Stub axle of a tow tractor's steered front wheel. Distances are outward from the kingpin's axis, which the wheel's axis crosses.

- Kingpin 25, in two bushes 28 outside and 25 long. Fork faces 45 above and 35 below the wheel's axis; an 11 high thrust bearing goes on top.
- Seal lip, 35 across, at 31 to 38. Bearing bores: 25 from 40, 20 up to 103. Hub from 29.
- M16 × 1.5 castle nut on a 3 mm washer, with a 4 mm split pin at 116.
- Steering lever: seat 38 behind the kingpin, turned 10° outward; two M10 screws 38 apart.
- M6 grease nipple inboard.
- Wheel load 2.8 kN at 88, tripled in jolts; side force 2.2 kN, 160 below; steering moment 220 N m.
- 400 a year, half for each side.

The spindle is weakest where the inner bearing begins, at 25 mm across. A jolt of 8.4 kN acts 48 mm further out and gives 263 MPa. The side force is worse: 2.2 kN × 160 mm plus the wheel load's 134 N m makes about 320 MPa. So it is turned from heat-treated 42CrMo4 bar, spindle and boss in one, with no weld at the root. These stresses leave out the notch, and if the inner corner at 40 were sharp, jolts could start a crack there. So that corner and the one at the root, at 27, have a radius of 0.8 mm, which the inner bearing's own corner, of at least 1 mm, clears.

The boss is a 90 mm disc, milled to 68 mm high. With the thrust bearing it fills the fork but for 1 mm. It leaves 13 mm of steel outboard of the bushes and 18 inboard. A milled seat takes the lever on two M10 threads, 18 mm deep.

Everything is symmetrical about the wheel's axis in height, so the same piece, turned over, serves the other side. Two crossed holes for the split pin halve the nut's steps and set the bearings in 0.125 mm. Grease enters from the back, between the bushes.

CAD program (CadQuery, mm):

```python
"""Knuckle. Stub axle and kingpin boss from one bar; the right one is the same piece, turned over. Grease enters between the bushes, and leaves through the thrust bearing."""

import math
import cadquery as cq


def sin(angle):
    return math.sin(math.radians(angle))


def cos(angle):
    return math.cos(math.radians(angle))


def pair(a, b=0):
    return [(a, b), (-a, b)]


KING_BUSH_D = 28
KNUCKLE_D = 90
KNUCKLE_X = 27
KNUCKLE_BACK = 32
KNUCKLE_H = 68
KNUCKLE_FLAT = 38
INNER_BEARING, OUTER_BEARING = (25, 52, 16.25), (20, 47, 15.25)  # 30205 and 30204: bore, outside, width
INNER_AT = 40
OUTER_AT = 88
SPINDLE_END = 124
CONE_PLAY = 0.015
CORNER_R = 0.8  # in the spindle's two inner corners; the 30205's own corner is at least 1
NUT_AT = OUTER_AT + OUTER_BEARING[2]
HUB_WASHER_T, CASTLE_NUT, SPLIT_PIN_D = 3, (7, 13, 22), 4  # castle nut DIN 937: hexagon's height, whole height, crown
SPLIT_PIN_AT = NUT_AT + HUB_WASHER_T + sum(CASTLE_NUT[:2]) / 2
LEVER_SPLAY = 10
LEVER_SCREWS = pair(19)

INNER_CONE_R, OUTER_CONE_R = (INNER_BEARING[0] - CONE_PLAY) / 2, (OUTER_BEARING[0] - CONE_PLAY) / 2
# distance outward, radius
SPINDLE_SECTION = [(-KNUCKLE_BACK, 0), (-KNUCKLE_BACK, KNUCKLE_D / 2 - 1), (1 - KNUCKLE_BACK, KNUCKLE_D / 2), (KNUCKLE_X - 1, KNUCKLE_D / 2), (KNUCKLE_X, KNUCKLE_D / 2 - 1),
                   (KNUCKLE_X, 17.5), (INNER_AT - 1, 17.5), (INNER_AT, 16.5), (INNER_AT, INNER_CONE_R), (INNER_AT + 17, INNER_CONE_R), (OUTER_AT - 2, OUTER_CONE_R),
                   (NUT_AT - 1.5, OUTER_CONE_R), (NUT_AT - 0.5, 9), (NUT_AT - 0.5, 8), (SPINDLE_END - 1.2, 8), (SPINDLE_END, 6.8), (SPINDLE_END, 0)]
LEVER_TAP, NIPPLE_TAP = 18, 9
LEVER_SEAT = cq.Plane(origin=(0, KNUCKLE_FLAT, 0), xDir=(cos(LEVER_SPLAY), -sin(LEVER_SPLAY), 0), normal=(sin(LEVER_SPLAY), cos(LEVER_SPLAY), 0))

inner_corners = [(KNUCKLE_X, 17.5), (INNER_AT, INNER_CONE_R)]  # distance outward, radius

knuckle = (
    cq.Workplane("XY")
    .polyline(SPINDLE_SECTION)
    .close()
    .revolve(360, (0, 0, 0), (1, 0, 0))
    .edges("%CIRCLE")
    .filter(lambda e: any(math.dist((e.Center().x, e.radius()), c) < 0.01 for c in inner_corners))
    .fillet(CORNER_R)
)

# flats above and below, and the lever's seat
knuckle = knuckle.intersect(cq.Workplane("XY").box(3 * SPINDLE_END, 2 * KNUCKLE_D, KNUCKLE_H))
knuckle = knuckle.cut(cq.Workplane(LEVER_SEAT).rect(4 * KNUCKLE_D, 2 * KNUCKLE_D).extrude(KNUCKLE_D))

# kingpin bore
knuckle = (
    knuckle.cut(cq.Workplane("XY").circle(KING_BUSH_D / 2).extrude(KNUCKLE_H, both=True))
    .faces("|Z")
    .edges("%CIRCLE")
    .chamfer(0.5)
)

# lever screws
for diameter, depth in ((10, LEVER_TAP), (8.5, LEVER_TAP + 4)):
    knuckle = knuckle.cut(cq.Workplane(LEVER_SEAT).pushPoints(LEVER_SCREWS).circle(diameter / 2).extrude(-depth))

# grease nipple
for diameter, depth in ((6, NIPPLE_TAP), (5, KNUCKLE_BACK)):
    knuckle = knuckle.cut(cq.Workplane("YZ", origin=(-KNUCKLE_BACK, 0, 0)).circle(diameter / 2).extrude(depth))

for plane in ("XY", "XZ"):  # two holes for the split pin set the bearings in steps of 0.125
    knuckle = knuckle.cut(cq.Workplane(plane, origin=(SPLIT_PIN_AT, 0, 0)).circle(SPLIT_PIN_D / 2).extrude(10, both=True))

result = knuckle
```
